The thumb's first segment is a hollow housing in two halves, with a servo inside. You have the half on the -y side. Datum is the root pivot: z toward the thumb's end, x toward the grip side, y = 0 where the halves meet, in mm.

At the root a post, 3.05 to this side, carries a 3 mm axle. The next segment turns at (x,z) = (-5.4,49.6) on a 4 mm axle, in a disc whose inner face is at y = -8.15. Both need flanged bushes, 4 and 5 mm outside.

The servo's case fills y = ±4.8, x = -17.5 to 1.8, z = 13 to 40. Its 2 mm tail pin, 12 long, is at (-9.5,44.5) in an eye 5 wide. The servo pushes 200 N, and holds 250 N at rest, toward a pin at (-9.2,2.5) that reaches 7 to this side; the carrier's nose, which holds that pin, reaches 4.8. A link 1 mm thick and 2.6 wide runs at y = -5 to -6 from that pin by (-9.2,20) and (-3.5,44) to (2.9,51.7). The thumb bends about the root from -5° to 35°, toward the grip side; these places are at 0°. A 1 mm bonded pad lies flush on the grip side. The halves must line up without hand fitting. 2,000 a year.

Split down the middle, each half is an open bowl that a simple die can draw sideways. A380 keeps it light and takes reamed bores. The wall is 2.2 mm at the side and 1.3 mm behind. The pad sits in a 1 mm recess, which leaves 1.2 mm of metal under it.

The tail pin carries the servo's whole push, so it also sets the halves to each other. Here it is tight in a 1.99 mm seat in a 4.8 mm boss. Half of the 250 N that the servo holds, on about 2 × 3.3 mm, is 19 MPa. A dowel at (-15.2,5.9), 39 mm away, stops the halves turning and is tight in this half too.

Seats for the two bushes are reamed in the same jig as the pins. The root's neck is 2.2 mm thick and the outer ear 1.4 mm. Windows at the root let the post, link and pin through, with 3° of draft.

Two M1.6 screws thread into this half near the root, and one enters from its side near the outer joint.

The part in build123d (millimetres):

```python
"""Thumb inner shell."""

import math
from bisect import bisect
from collections import namedtuple
from functools import cache
from itertools import accumulate
from build123d import *

DRAFT = 1.0
SLOPE = math.tan(math.radians(DRAFT))
CORE_DRAFT = 3  # in windows, where a die's core shuts on its cavity
FAR = 60
PITCH = {1.6: 0.35, 2: 0.4, 2.5: 0.45, 3: 0.5, 4: 0.7, 7: 0.5}
DOWEL_TIGHT = 1.99
DOWEL_SLIP = 2.01
LEAD_IN = 0.25
THUMB_PIN_L = 14
PALM_PAD_T = 1
KNUCKLE_PIN = 4
MIDDLE_PIN = 3
BUSH_WALL = 0.5
CLEVIS_D = 5
ANCHOR = (-9.2, 2.5)
THUMB_TAIL = (-9.5, 44.5)
OUTER_AT = (-5.4, 49.6)
THUMB_SCREWS = [(-4.6, 10.6), (-13.9, 9.5)]
THUMB_FAR_SCREW, THUMB_SCREW_SEAT, SPLIT = (-15.2, 44), 6.6, 0.02
THUMB_DOWEL, THUMB_DOWEL_DEPTH = (-15.2, 5.9), 2.7  # the servo's tail pin registers the two halves and this dowel clocks them
THUMB_SKIN = [(1, 8, -16.5, 3.5, 2.6), (7, 9.6, -19, 6, 2.8), (16, 10.4, -20.2, 7, 3), (30, 10.4, -20.2, 5.8, 3.2), (44, 10, -18.6, 4.6, 3.2), (52, 9, -17, 3.6, 3), (58, 7, -15, 2, 2.8)]
THUMB_SIDE = [(-24, 1.6), (-6, 4.6, 8), (10, 12), (10, 42.4), (0.5, 42.4, 1), (-1.3, 48), (-6, 52.5), (-12.4, 54.2), (-12.6, 57, 1), (-24, 57)]
THUMB_PAD = [(12, 14), (-4.6, 11.8, 4), (-8.4, 35.2, 8), (3, 40.6, 3), (12, 40.6)]
NECK_R = 3.4
NECK_Y = (3.6, 5.8)
THUMB_EAR_Y = (6.2, 7.6)
THUMB_EAR_R = 4.3
PIN_WAY = 1.55
DISC_R = 7.2
X = Vector(1, 0, 0)
Y = Vector(0, 1, 0)
CUT, KEEP = Mode.SUBTRACT, Mode.INTERSECT


def heading(a, b):
    return math.degrees(math.atan2(b[0] - a[0], b[1] - a[1]))


def at(p, angle=0, y=0):
    return Pos(p[0], y, p[1]) * Rot(0, angle, 0)


def outline(corners):
    """A face through corners (u, v) or (u, v, radius)."""
    points, runs = [Vector(c[0], c[1]) for c in corners], []
    for k, (corner, p) in enumerate(zip(corners, points)):
        if len(corner) < 3 or not corner[2]:
            runs.append([p])
            continue
        a, b = (points[k - 1] - p).normalized(), (points[(k + 1) % len(points)] - p).normalized()
        half, r = math.radians(a.get_angle(b)) / 2, corner[2]
        runs.append([p + a * (r / math.tan(half)), p + (a + b).normalized() * (r / math.sin(half) - r), p + b * (r / math.tan(half))])
    edges = []
    for run, after in zip(runs, runs[1:] + runs[:1]):
        if len(run) == 3:
            edges.append(Edge.make_three_point_arc(*run))
        if (after[0] - run[-1]).length > 1e-6:
            edges.append(Edge.make_line(run[-1], after[0]))
    face = Face(Wire(edges))
    return face if face.normal_at().Z > 0 else outline(corners[::-1])


def rect(u0, u1, v0, v1, r=0):
    return [(u0, v0, r), (u1, v0, r), (u1, v1, r), (u0, v1, r)]


def side(corners, y=0):
    """A sketch in (x, z); it looks toward -Y."""
    return Plane.XZ.offset(-y) * outline(corners)


def front(corners, x=0):
    """A sketch in (y, z); it looks toward +X."""
    return Plane.YZ.offset(x) * outline(corners)


def across(corners, y0=-FAR, y1=FAR):
    return Solid.extrude(side(corners, y0), Y * (y1 - y0))


def drawn(corners, y0, y1):
    """As across, narrowing from y0 by the draft."""
    return Solid.extrude_taper(side(corners, y0), Y * (y1 - y0), DRAFT)


def cored(corners, y0, y1):
    """As across, for a window: it has these sizes at y1 and widens toward y0 by the core's draft."""
    return Solid.extrude_taper(side(corners, y1), Y * (y0 - y1), -CORE_DRAFT)


def through(corners, x0=-FAR, x1=FAR):
    return Solid.extrude(front(corners, x0), X * (x1 - x0))


def peg(start, along, d, length, draft=0):
    """A round boss or core pin that narrows by its draft."""
    place = Plane(Vector(start), z_dir=along)
    if draft:
        return Solid.make_cone(d / 2, d / 2 - length * math.tan(math.radians(draft)), length, place)
    return Solid.make_cylinder(d / 2, length, place)


Bore = namedtuple("Bore", "kind at along d depth sink", defaults=[0])  # kind: drill, flat, ream or tap


def tap_drill(hole):
    """Diameter and depth of the hole under a thread."""
    return round(hole.d - PITCH[hole.d], 2), round(hole.depth + 2 * PITCH[hole.d], 2)


def drill(holes):
    """Cuts the holes in the piece that is being built."""
    for hole in holes:
        start, along = Vector(hole.at), Vector(hole.along)
        d, depth = tap_drill(hole) if hole.kind == "tap" else (hole.d, hole.depth)
        mouth = [(hole.sink / 2 + 1, -1), (hole.d / 2, (hole.sink - hole.d) / 2)] if hole.sink else [(hole.d / 2, 0)]
        core = [(d / 2, hole.depth), (d / 2, depth)] if hole.kind == "tap" else []
        section = [(0, mouth[0][1]), *mouth, (hole.d / 2, hole.depth), *core, (0, depth + (0 if hole.kind == "flat" else 0.3 * d))]
        revolve(Plane(start, z_dir=along) * side(section), Axis(start, along), mode=CUT)


def pin_seat(start, along, depth, d=DOWEL_TIGHT):
    """A reamed hole with a lead-in; start lies on the face."""
    return Bore("ream", start, along, d, depth, round(d + 2 * LEAD_IN, 1))


def even(rows, count, sizes):
    """Rows at even steps, on curves that pass through the given ones and never overshoot them."""
    steps = [math.hypot(b[0] - a[0], max(abs(v - u) for u, v in zip(a[1:sizes], b[1:sizes]))) for a, b in zip(rows, rows[1:])]
    rates = [[(v - u) / h for u, v in zip(a, b)] for a, b, h in zip(rows, rows[1:], steps)]
    slopes = [rates[0], *([2 * p * q / (p + q) if p * q > 0 else 0 for p, q in zip(a, b)] for a, b in zip(rates, rates[1:])), rates[-1]]
    out = []
    for i in range(count):
        s, k = i * sum(steps) / (count - 1), 0
        while k < len(steps) - 1 and s > steps[k]:
            s, k = s - steps[k], k + 1
        t, h = s / steps[k], steps[k]
        out.append([(1 + 2 * t) * (1 - t) ** 2 * a + t * (1 - t) ** 2 * h * p + t * t * (3 - 2 * t) * b + t * t * (t - 1) * h * q
                    for a, b, p, q in zip(rows[k], rows[k + 1], slopes[k], slopes[k + 1])])
    return out


def arch(z, y0, y1, foot, crown, full, spans=12, relief=None, slope=1.5 * SLOPE):
    """Half a section: from y1 over the crown to y0, leaning in from its foot by the draft."""
    y, half, high = (y0 + y1) / 2, (y1 - y0) / 2, crown - foot
    lean = slope * abs(high)
    turns = [k * math.pi / 400 for k in range(401)]
    rise = [math.sin(t) ** (2 / full) if 0 < k < 400 else 0 for k, t in enumerate(turns)]
    fine = [(foot + high * r, y + (half - lean * r) * math.copysign(abs(math.cos(t)) ** (2 / full), math.cos(t))) for t, r in zip(turns, rise)]
    run = [0, *accumulate(math.dist(a, b) for a, b in zip(fine, fine[1:]))]
    spots = [(bisect(run, s := run[-1] * k / spans) - 1, s) for k in range(1, spans)]
    points = [fine[0], *([a + (b - a) * (s - run[i]) / (run[i + 1] - run[i]) for a, b in zip(fine[i], fine[i + 1])] for i, s in spots), fine[-1]]
    points = [Vector(u - (relief(v, z) * (u - foot) / high if relief else 0), v, z) for u, v in points]
    ends = [Vector(s * high, -lean, 0).normalized() * (run[-1] / spans) for s in (1, -1)]
    return Edge.make_spline(points, ends, parameters=list(range(spans + 1)), scale=False)


@cache
def thumb_skin(under=0, pad_side=0):
    """The thumb's first segment, whole; pad_side leaves more wall under its pad."""
    rings = [Wire([arch(z, back + under, palm - under - pad_side, 0, s * (half - under - pad_side), full) for s in (1, -1)])
             for z, half, back, palm, full in even(THUMB_SKIN, 14, 4)]
    return Solid.make_loft([ring.rotate(Axis.Z, -90) for ring in rings])


def thumb_openings(s=1):
    """The root's windows for the carrier's post, its nose, the links and their pin's end, in the half on side s."""
    return [cored(rect(-5.1, 12, -8, 12.5), -s, s * NECK_Y[0]) - peg((THUMB_SCREWS[0][0], -2 * s, THUMB_SCREWS[0][1]), Y * s, 3.8, 6, -DRAFT),
            cored(rect(-12.4, -4.6, -7, 6.6), -s, s * THUMB_EAR_Y[0]),
            cored(rect(ANCHOR[0] - PIN_WAY, ANCHOR[0] + PIN_WAY, -6, ANCHOR[1] + PIN_WAY + 0.6, 0.85), -s, s * (THUMB_PIN_L / 2 + 0.4))]


TAIL_BOSS_Y = CLEVIS_D / 2 + 0.2


@cache
def thumb_half():
    """The half shell on +Y, as cast."""
    inner, outer = THUMB_EAR_Y
    bosses = [peg((x, -0.5, z), Y, 3.7, 14, -DRAFT) for x, z in (*THUMB_SCREWS, THUMB_FAR_SCREW)]
    bosses += [peg((THUMB_TAIL[0], TAIL_BOSS_Y, THUMB_TAIL[1]), Y, 4.8, 10, -DRAFT), peg((THUMB_DOWEL[0], -0.5, THUMB_DOWEL[1]), Y, 4.8, 14, -DRAFT),
               across(rect(-4, 12, 0, 10.2), NECK_Y[0], 14),
               across(rect(-24, 12, 40.5, 62), inner, 14), across(rect(-24, 12, 0, 13.5), inner, 14),
               through([(-1, -5), (14, -5), (14, 1.7), (-1, 1.3)]).moved(at(THUMB_SIDE[0], heading(*THUMB_SIDE[:2]) - 90)),
               through([(-1, -15), (14, -15), (14, 1.7), (-1, 1.3)]).moved(at(THUMB_SIDE[1], heading(*THUMB_SIDE[1:3]) - 90))]
    room = thumb_skin(1.3, 0.9)
    for boss in bosses:
        room -= boss
    with BuildPart() as half:
        add(thumb_skin())
        add(drawn(THUMB_SIDE, SPLIT, 14) + peg((OUTER_AT[0], 1, OUTER_AT[1]), Y, 2 * THUMB_EAR_R, 12), mode=KEEP)
        add(drawn([(-NECK_R, -NECK_R, 3), (NECK_R, -NECK_R, 3), (2.6, 9.4), (-NECK_R, 7)], *NECK_Y))
        add(room, mode=CUT)
        for opening in thumb_openings():
            add(opening, mode=CUT)
        extrude(at(OUTER_AT, 35) * side(rect(-DISC_R - 0.3, DISC_R + 0.3, -DISC_R - 0.3, 30, DISC_R + 0.2), outer), -5, mode=CUT)
        add(across(THUMB_PAD) - thumb_skin(PALM_PAD_T), mode=CUT)
    return half.part


def thumb_screws(s):
    """Heads and threads in a half: two screws go in from the outer half (s = 1), one from the inner half."""
    return (THUMB_SCREWS, [THUMB_FAR_SCREW])[::s]


def thumb_shell_holes(s):
    """Pin holes and bush seats are reamed in one jig; tail pin and dowel are tight in the inner half."""
    heads, threads = thumb_screws(s)
    fit = DOWEL_SLIP if s > 0 else DOWEL_TIGHT
    return [*(Bore("drill", (x, 0, z), Y * s, 1.7, 8) for x, z in heads),
            *(Bore("tap", (x, 0, z), Y * s, 1.6, 4) for x, z in threads),
            pin_seat((THUMB_TAIL[0], s * TAIL_BOSS_Y, THUMB_TAIL[1]), Y * s, 3.4, fit),
            *([pin_seat((THUMB_DOWEL[0], 0, THUMB_DOWEL[1]), -Y, THUMB_DOWEL_DEPTH)] if s < 0 else []),
            Bore("ream", (0, s * (NECK_Y[0] - 0.7), 0), Y * s, MIDDLE_PIN + 2 * BUSH_WALL, 3.6),
            Bore("ream", (OUTER_AT[0], s * 5.5, OUTER_AT[1]), Y * s, KNUCKLE_PIN + 2 * BUSH_WALL, 3.5)]


def thumb_wells(s):
    return [peg((x, s * THUMB_SCREW_SEAT, z), Y * s, 3.15, 5, -DRAFT) for x, z in thumb_screws(s)[0]]


drilled = True

with BuildPart() as shell:
    mirror(thumb_half(), Plane.XZ)
    add(thumb_wells(-1), mode=CUT)
    if drilled:
        drill(thumb_shell_holes(-1))

result = shell.part
```
